- Rear end wall of a pedestal on a driverless carrier, one on each side; the same piece must serve left and right.
- Datum: vehicle centre line (x) and floor (z).
- Inner edge meets a chassis plate at x = 206; the foot stands on a deck at z = 140; the top is at z = 520.
- A 30 × 8 mm ledge passes across it, x = 333 to 363, underside at z = 239.
- A 2 mm side sheet lies on its outer edge: inner face upright at x = 333 up to z = 311, then leaning 30° inward.
- Two M8 cap screws (13 mm heads) sit in another wall 172 mm ahead, at x = 235 and 290, z = 347. They are put in and driven from behind this wall.
- On the right a 5 mm sensor lead passes at x = 250, z = 165, in a grommet for a 20 mm hole.
- A caster under the deck pushes up with as much as 3.0 kN, up to 89 mm outside the chassis plate. Indoors, dusty.
- 160 a year.

The wall ties deck, chassis plate, ledge and side sheet together, so its outline follows them. I cut it from 4 mm S235 by laser, which welds readily to its neighbours and needs no tool. The caster's 3.0 kN × 89 mm puts only 3 MPa into a wall 380 mm high.

The outer edge steps in from x = 363 to 333 at z = 239, so the ledge runs over the step in one length. Above that the edge follows the side sheet's inner face, with a 4 mm radius at the knee to clear the inside of the bend.

The M8 screws and their key must pass through, so there are two 20 mm holes at their places: 13 mm heads go through with room to spare. The lead's hole is 20 mm too, so one size of grommet or blanking plug fits all three. Being flat, the wall turns over to serve the other side, where the lead's hole is simply plugged.

The part in build123d (millimetres):

```python
"""Rear wing. An end wall of the rear pedestal, on one side.

Drawn lying flat: its x is the vehicle's x, its y the height above the floor.
"""

import math
from build123d import *

def tan(angle):
    return math.tan(math.radians(angle))


def polar(radius, angle):
    return radius * math.cos(math.radians(angle)), radius * math.sin(math.radians(angle))


CLEAR = {3: 3.4, 4: 4.5, 5: 5.5, 6: 6.6, 8: 9, 10: 11}  # clearance holes, ISO 273
SPLIT_GROMMET_D = 20
PEDESTAL_X, KNEE_Z, LEAN = 335, 312, 30
CHEEK_T = 2
BASE_Z1 = 250
SHELL_T = 3
SHOULDER_Z = BASE_Z1 - SHELL_T
SPINE_X = 200
SPINE_T = 6
WAIST_X = SPINE_X + SPINE_T
DECK_Z = 130
DECK_T = 10
TOP_Z = 520
DECK_TOP = DECK_Z + DECK_T
WING_T = 4
LEDGE_W = 30
LEDGE_T = 8
LEDGE_X, LEDGE_Z = PEDESTAL_X - CHEEK_T, SHOULDER_Z - LEDGE_T
LEAD_HOLE_X, LEAD_HOLE_Z = 250, 165  # the sensor lead's way through the wall
PUSH_Z = 347
PUSH_SCREW_X = (235, 290)


def holes(diameter, points):
    """Round holes in the sketch that is being built."""
    with Locations(*points):
        Circle(diameter / 2, mode=Mode.SUBTRACT)


def outline(points, mode=Mode.ADD):
    """A polygon in the sketch that is being built, drawn anticlockwise."""
    area = sum(a[0] * b[1] - b[0] * a[1] for a, b in zip(points, [*points[1:], points[0]]))
    Polygon(*(points if area > 0 else points[::-1]), align=None, mode=mode)


def round_off(sketch, points, radius):
    """Fillets the sketch's corners at these points."""
    fillet([sketch.vertices().sort_by_distance((*p, 0))[0] for p in points], radius)


def lean_x(z):
    """Half the width of a pedestal inside its cheeks."""
    return PEDESTAL_X - (z - KNEE_Z) * tan(LEAN) - CHEEK_T / polar(1, LEAN)[0]


KNEE = (LEDGE_X, KNEE_Z - CHEEK_T * tan(LEAN / 2))
WING_EDGE = [KNEE, (lean_x(TOP_Z), TOP_Z)]
push_arm = False

x1 = LEDGE_X + LEDGE_W
with BuildPart() as wing:
    with BuildSketch() as face:
        outline([(WAIST_X, DECK_TOP), (x1, DECK_TOP), (x1, LEDGE_Z), (LEDGE_X, LEDGE_Z), *WING_EDGE, (WAIST_X, TOP_Z)])
        round_off(face, [KNEE], 2 * CHEEK_T)
        holes(CLEAR[8] if push_arm else SPLIT_GROMMET_D, [(x, PUSH_Z) for x in PUSH_SCREW_X])  # way for the two M8 screws and their key; with push_arm true, the clearance holes of the wall ahead that they sit in
        if not push_arm:
            holes(SPLIT_GROMMET_D, [(LEAD_HOLE_X, LEAD_HOLE_Z)])
    extrude(amount=WING_T)

result = wing.part
```
